A toy's clockwork needs an intermediate gear that speeds up the drive to its escapement. It runs on a fixed 5 mm post between a lid and another hub, which lies 7.7 mm below the lid's face. Depths below are from that face.

The driver has 27 teeth of module 1.5 with a profile shift of -0.1. Its axis is 26.65 away and its teeth lie 4.2 to 8.0 down. The driven pinion has 7 teeth of module 1.25, shifted 0.25; its axis is 16.65 away and its teeth lie 0.2 to 2.7 down. Both pressure angles are 20°, and both centre distances include 0.4 of play.

The driver can bring 160 N mm, and the gear turns at about 255 rpm. Allow 0.2 of end play at each end. The teeth are greased. Quantity: 20 a year.

Taking off the 0.4 of play, the centre distances leave 8 teeth for the pinion and 19 for the wheel. The step-up is then 27/8 × 19/7 = 9.2. I print both as one piece in solid PLA, so there is no joint to slip or to time.

The wheel is 2.5 wide and level with its mate. The pinion is 4.8 wide and fills the rest of the height; it meets the driver over 3.3 mm. It can get 160 × 8/27 = 47 N mm, or 6 N at a tooth's tip, 3.6 above its 2.0 mm thick root. That bends the root with 6 × 3.6 × 6 / (3.3 × 2.0²) = 10 MPa.

Eight teeth would be undercut, so the pinion is shifted by 0.35. The tips are long, to keep the teeth in contact when all the play is taken up. Its root circle is 8.6 across and the bore 5.3, which leaves a 1.65 wall.

It prints wheel down and pinion up, so nothing overhangs.

The model, in build123d:

```python
"""Compound gear. Z points toward the lid, whose face is Z = 15.5; for printing the gear is turned over."""

import math
from build123d import *

RUN = 0.3  # turns freely
END = 0.2  # end play of the motor's wheels, at each end
INNER_X = 15.5
PRESSURE_ANGLE = 20
PINION = (1.5, 8, 0.35, 15.8, 8.6)  # module, teeth, profile shift, tip diameter, root diameter
COMPOUND_WHEEL = (1.25, 19, 0.05, 26.9, 20.6)
TOOTH_THINNING = 0.1
GEAR_T = 2.5
GEAR_X = INNER_X - END - GEAR_T  # underside of the wheel
SPRING_X = 1 - GEAR_X
SPRING_W = 18.7
SPRING_BOSS = (11, 0.5)  # diameter and height of a boss under the driver
GREAT_X = SPRING_X + SPRING_W + SPRING_BOSS[1] + END / 2
PINION_X = GREAT_X + 0.5
POST_D = 5
SLEEVE_NECK = (0.4, 1.2)  # deep, long


def polar(radius, angle, origin=(0, 0)):
    return (origin[0] + radius * math.cos(math.radians(angle)), origin[1] + radius * math.sin(math.radians(angle)))


ON_BED = (Align.CENTER, Align.CENTER, Align.MIN)
HANGING = (Align.CENTER, Align.CENTER, Align.MAX)


def gear_outline(gear, turn=0):
    """Involute spur teeth; the first points along X, or so many degrees past it."""
    module, teeth, shift, tip_d, root_d = gear
    pitch_r, alpha = module * teeth / 2, math.radians(PRESSURE_ANGLE)
    base_r, root_r, tip_r = pitch_r * math.cos(alpha), root_d / 2, tip_d / 2
    thick = module * (math.pi / 2 + 2 * shift * math.tan(alpha)) - TOOTH_THINNING
    start_r = max(base_r, root_r)
    flank = []
    for k in range(5):
        r = start_r + (tip_r - start_r) * (k / 4) ** 2
        roll = math.acos(min(base_r / r, 1))
        flank.append((r, math.degrees(thick / 2 / pitch_r + math.tan(alpha) - alpha - math.tan(roll) + roll)))
    step, foot, land, edges = 360 / teeth, flank[0][1], flank[-1][1], []
    for a in (turn + k * step for k in range(teeth)):
        for side in (-1, 1):
            edges.append(Edge.make_spline([Vector(polar(r, a + side * half)) for r, half in flank]))
            if root_r < start_r:
                edges.append(Edge.make_line(polar(root_r, a + side * foot), polar(start_r, a + side * foot)))
        edges.append(Edge.make_three_point_arc(*(polar(tip_r, a + k * land) for k in (-1, 0, 1))))
        edges.append(Edge.make_three_point_arc(*(polar(root_r, a + k) for k in (foot, step / 2, step - foot))))
    return upward(Face(Wire(edges)))


def upward(face):
    return face if face.normal_at().Z > 0 else -face


def flatted(diameter, flat, both=False, play=0):
    """A round with a flat toward -Y, or with two, as a shaft's section or, with play, a hub's bore."""
    with BuildSketch(mode=Mode.PRIVATE) as section:
        Circle((diameter + play) / 2)
        with Locations((0, -flat - play / 2)):
            Rectangle(2 * diameter, 2 * flat + play if both else 2 * diameter, align=(Align.CENTER, Align.MIN), mode=Mode.INTERSECT)
    return section.sketch


def mouths(piece, *ends):
    """Edges of the bores in a piece's lowest (0) and highest (-1) faces."""
    levels = piece.faces().filter_by(Plane.XY).group_by(Axis.Z)
    return [edge for end in ends or (0, -1) for face in levels[end] for wire in face.inner_wires() for edge in wire.edges()]


layers = [(COMPOUND_WHEEL, GEAR_X, GEAR_X + GEAR_T), (PINION, PINION_X, GEAR_X)]
sleeve = None
post_d = POST_D
seat = None

with BuildPart() as shaft:
    for gear, start, end in layers:
        with BuildSketch(Plane.XY.offset(start)):
            add(gear_outline(gear))
        extrude(amount=end - start)
    if sleeve:
        neck_depth, neck_l = SLEEVE_NECK
        with Locations((0, 0, layers[-1][1] - neck_l)):
            Cone(sleeve[0] / 2, sleeve[0] / 2 - neck_depth, neck_l, align=ON_BED)
            Cylinder(sleeve[0] / 2, layers[-1][1] - neck_l + GEAR_X, align=HANGING)
        with BuildSketch(Plane.XY.offset(-GEAR_X)):
            add(seat or flatted(sleeve[0], sleeve[1] / 2, both=True))
        extrude(amount=-GEAR_T)
    Hole((post_d + RUN) / 2)
    chamfer(mouths(shaft), 0.2)

result = shaft.part
```
